Please design the worm for a hand-cranked tilt axis. It must hold the load by itself when the crank is released.

The wheel is ductile iron with 92 teeth, pitch radius 115.4 mm, right-hand, axial pitch 7.88 mm, 20° flanks. The centre distance is 130.4 mm.

From the worm's mid-point, bronze bushes with a 25 mm bore sit from 55 to 85 mm on both sides. A needle thrust bearing, 25 mm bore, 42 mm outside and 8 mm thick, lies against the inner end of each. At the rear a reducer's hollow output begins at 115 mm: 22 mm bore, 32 mm deep, with a 6 mm keyway.

The full load puts 9.1 kN along the worm and takes 31 N m to turn. The mesh is greased but open to grinding dust. 300 a year.

To lock by itself the worm needs a small lead angle, so it has a single start. The centre distance leaves a pitch diameter of 30 mm, and a lead of 7.88 mm on that is 4.8°. It holds while friction stays above 0.08.

The thread is cut into a 35 mm body, whose ends at 46.95 mm form the collars for the thrust bearings and leave 0.05 mm of float on each side. Reliefs of 23 mm diameter end the thread at 27 mm either way.

Bending is worst at the thread root, 23.75 mm across. With the bushes' middles 140 mm apart, radial force, turning force and the thrust's offset add up to about 198 N m, or 150 MPa. 42CrMo4 bears that and can be hardened to run on the iron wheel.

I turn the shaft, mill the keyseat, harden it and grind the journals. Behind the rear bush it steps down to 22 mm for the reducer. Both ends keep centre holes for grinding.

The part in CadQuery (millimetres):

```python
"""Worm shaft."""

from math import asin, cos, degrees, hypot, pi, radians, tan
import cadquery as cq

KEY = 6  # DIN 6885 A, for 22 mm shafts
KEY_SHAFT_D = 22
KEYSEAT_DEPTH = 3.5
MODULE, BACKLASH = 2.5, 0.1
WORM_D = 30
WORM_ANGLE = degrees(asin(MODULE / WORM_D))
WORM_LEAD = pi * MODULE / cos(radians(WORM_ANGLE))
WORM_HALF = 27
WORM_RELIEF = 12
WORM_JOURNAL_D = 25
WORM_GAP = WORM_LEAD / 2 + BACKLASH  # at the pitch line
BLOCK_FROM = 55
BLOCK_T = 30
THRUST_T = 8
WHEEL_KEY = 22
REDUCER_AT = BLOCK_FROM + 2 * BLOCK_T
REDUCER_HUB = 34
REDUCER_KEY_AT = 16


def chamfered(outline):
    """The corners of an outline; a third number at a corner is its chamfer."""
    corners = []
    for k, (x, y, *size) in enumerate(outline):
        for nx, ny, *_ in (outline[k - 1], outline[(k + 1) % len(outline)]) if size else ():
            share = size[0] / hypot(nx - x, ny - y)
            corners.append((x + (nx - x) * share, y + (ny - y) * share))
        corners += [] if size else [(x, y)]
    return corners


def profile(outline, plane="XZ"):
    """A sketch through the corners of an outline; on XZ they are radius and height."""
    return cq.Workplane(plane).polyline(chamfered(outline)).close()


def turned(outline):
    return profile(outline).revolve(360, (0, 0, 0), (0, 1, 0))


def keyseat(z, length):
    return (
        cq.Workplane("YZ", origin=(KEY_SHAFT_D / 2 - KEYSEAT_DEPTH, 0, z))
        .slot2D(length, KEY, 90)
        .extrude(KEY)
    )


WORM_TIP_R, WORM_ROOT_R = WORM_D / 2 + MODULE, WORM_D / 2 - 1.25 * MODULE
WORM_COLLAR, WORM_FRONT, WORM_REAR = BLOCK_FROM - THRUST_T - 0.05, -BLOCK_FROM - BLOCK_T, REDUCER_AT + REDUCER_HUB - 4
WORM_JOURNAL_R, WORM_SEAT_R, WORM_NECK_R = WORM_JOURNAL_D / 2 - 0.03, KEY_SHAFT_D / 2 - 0.01, 11.5
WORM_SHAFT = [(0, WORM_FRONT), (WORM_JOURNAL_R, WORM_FRONT, 1), (WORM_JOURNAL_R, -WORM_COLLAR), (WORM_TIP_R, -WORM_COLLAR, 0.5),
              (WORM_TIP_R, WORM_COLLAR, 0.5), (WORM_JOURNAL_R, WORM_COLLAR), (WORM_JOURNAL_R, 2 - WORM_FRONT), (WORM_SEAT_R, 6 - WORM_FRONT),
              (WORM_SEAT_R, WORM_REAR, 1), (0, WORM_REAR)]
CENTRE_D = 5

flank = lambda r: WORM_GAP / 2 + (r - WORM_D / 2) * tan(radians(20))
groove = [(r, side * flank(r)) for r, side in ((WORM_ROOT_R, -1), (WORM_TIP_R + 0.5, -1), (WORM_TIP_R + 0.5, 1), (WORM_ROOT_R, 1))]
turn = profile(groove).sweep(cq.Wire.makeHelix(WORM_LEAD, WORM_LEAD, WORM_D / 2), isFrenet=True).val()
turns = (
    cq.Workplane("XY")
    .pushPoints([(0, 0, k * WORM_LEAD) for k in range(-4, 4)])
    .eachpoint(lambda loc: turn.moved(loc))
)

worm = turned(WORM_SHAFT).cut(turns)
for side in (-1, 1):
    near, far = side * WORM_HALF, side * (WORM_HALF + WORM_RELIEF)
    worm = worm.cut(turned([(WORM_NECK_R, near), (WORM_D, near), (WORM_D, far), (WORM_NECK_R, far)]))
worm = worm.cut(keyseat(REDUCER_AT + REDUCER_KEY_AT, WHEEL_KEY))
centre_depth = CENTRE_D / 2 / tan(radians(30))
for end, tip in ((WORM_REAR, WORM_REAR - centre_depth), (WORM_FRONT, WORM_FRONT + centre_depth)):
    worm = worm.cut(turned([(0, end), (CENTRE_D / 2, end), (0, tip)]))

result = worm
```
